We need the fixed core of an outrunner motor that drives a sprayer's propeller directly. It stands on a pod's deck, whose top is z = 0. The deck is 2.5 mm thick, with a 23.1 mm centre hole and four 4.5 mm holes on a 34 mm circle, reached from below.

The stator has a 24 mm bore and lies from z = 10 to 25. Its windings hang down to z = 7, outside a radius of 21 mm, and need cooling air from below. Two 8 x 19 x 6 mm bearings sit at z = 2.5 to 8.5 and z = 19 to 25. Between their inner rings is a spacer with a 16 mm collar.

The rotor pulls up with 55 N, through the lower bearing only. Peak torque is 1.7 N m. Rain and spray reach the deck. Yearly need: 1,200.

Everything here shares one axis, so I turn it from 6061 bar and then drill the screw holes. It is anodised because the deck gets wet.

A 23 mm pilot centres it in the deck. The foot is 41 mm across and 6 mm thick, which gives four tapped M4 holes their thread. It stops inside the windings' inner radius, so air rises under them all round and water runs off.

The stator sits on a 27 mm shoulder and is bonded to a 23.96 mm stem. At 1.7 N m the bond sees only about 0.13 MPa over its 15 mm length.

The bearing seats are 19.02 mm, so the outer rings slip in and are held by retaining compound. A 16.5 mm bore between them clears the spacer's collar. The lower bearing pushes up on its shoulder and passes the thrust. The upper shoulder lies 0.2 mm short of its bearing, so the two can't be forced against each other.

CAD program (CadQuery, mm):

```python
"""Motor base. The deck's top lies at z = 2 here, so every height is 2 mm more than in the brief."""

import math
import cadquery as cq

LEAD_IN = 0.4


def sin(degrees):
    return math.sin(math.radians(degrees))


def cos(degrees):
    return math.cos(math.radians(degrees))


def polar(radius, degrees):
    return radius * cos(degrees), radius * sin(degrees)


def ring_of(radius, count, first=0):
    return [polar(radius, first + 360 * k / count) for k in range(count)]


POD_TOP = 2
MOTOR_SCREWS = ring_of(17, 4, 45)  # four M4 on 34
PILOT_D, PILOT_L = 23, 1.5
BASE_PAD_D, BASE_PAD_Z, BASE_SHOULDER_D = 41, 8, 27  # round this pad air comes in under the windings, and water runs off
BEARING_D = 19
BEARING_W = 6
BEARING_SHOULDER_D, LOWER_BEARING_Z = 16.5, 4.5
SEAT_PLAY, BEARING_FLOAT = 0.02, 0.2  # the outer rings slip into their seats; the spacer holds the upper one off its shoulder
STATOR_H = 15
STATOR_BORE = 24
STATOR_Z = 12
STATOR_TOP = STATOR_Z + STATOR_H


def half_section(points):
    """A turned piece's outline as (radius, height) points."""
    return cq.Workplane("XZ").polyline(points).close()


BASE_OUTSIDE = [(PILOT_D / 2 - LEAD_IN, POD_TOP - PILOT_L), (PILOT_D / 2, POD_TOP - PILOT_L + LEAD_IN), (PILOT_D / 2, POD_TOP), (BASE_PAD_D / 2, POD_TOP), (BASE_PAD_D / 2, BASE_PAD_Z), (BASE_SHOULDER_D / 2, BASE_PAD_Z),
                (BASE_SHOULDER_D / 2, STATOR_Z), ((STATOR_BORE - 0.04) / 2, STATOR_Z), ((STATOR_BORE - 0.04) / 2, STATOR_TOP - LEAD_IN), (STATOR_BORE / 2 - LEAD_IN, STATOR_TOP)]
SEAT_R, UPPER_SEAT_FLOOR = (BEARING_D + SEAT_PLAY) / 2, STATOR_TOP - BEARING_W - BEARING_FLOAT
BASE_INSIDE = [(SEAT_R + LEAD_IN, STATOR_TOP), (SEAT_R, STATOR_TOP - LEAD_IN), (SEAT_R, UPPER_SEAT_FLOOR), (BEARING_SHOULDER_D / 2, UPPER_SEAT_FLOOR),
               (BEARING_SHOULDER_D / 2, LOWER_BEARING_Z + BEARING_W), (SEAT_R, LOWER_BEARING_Z + BEARING_W), (SEAT_R, POD_TOP - PILOT_L + LEAD_IN), (SEAT_R + LEAD_IN, POD_TOP - PILOT_L)]

base = half_section(BASE_OUTSIDE + BASE_INSIDE).revolve(360, (0, 0, 0), (0, 1, 0))
base = base.cut(cq.Workplane("XY").pushPoints(MOTOR_SCREWS).circle(4 / 2).extrude(BASE_PAD_Z))

result = base
```
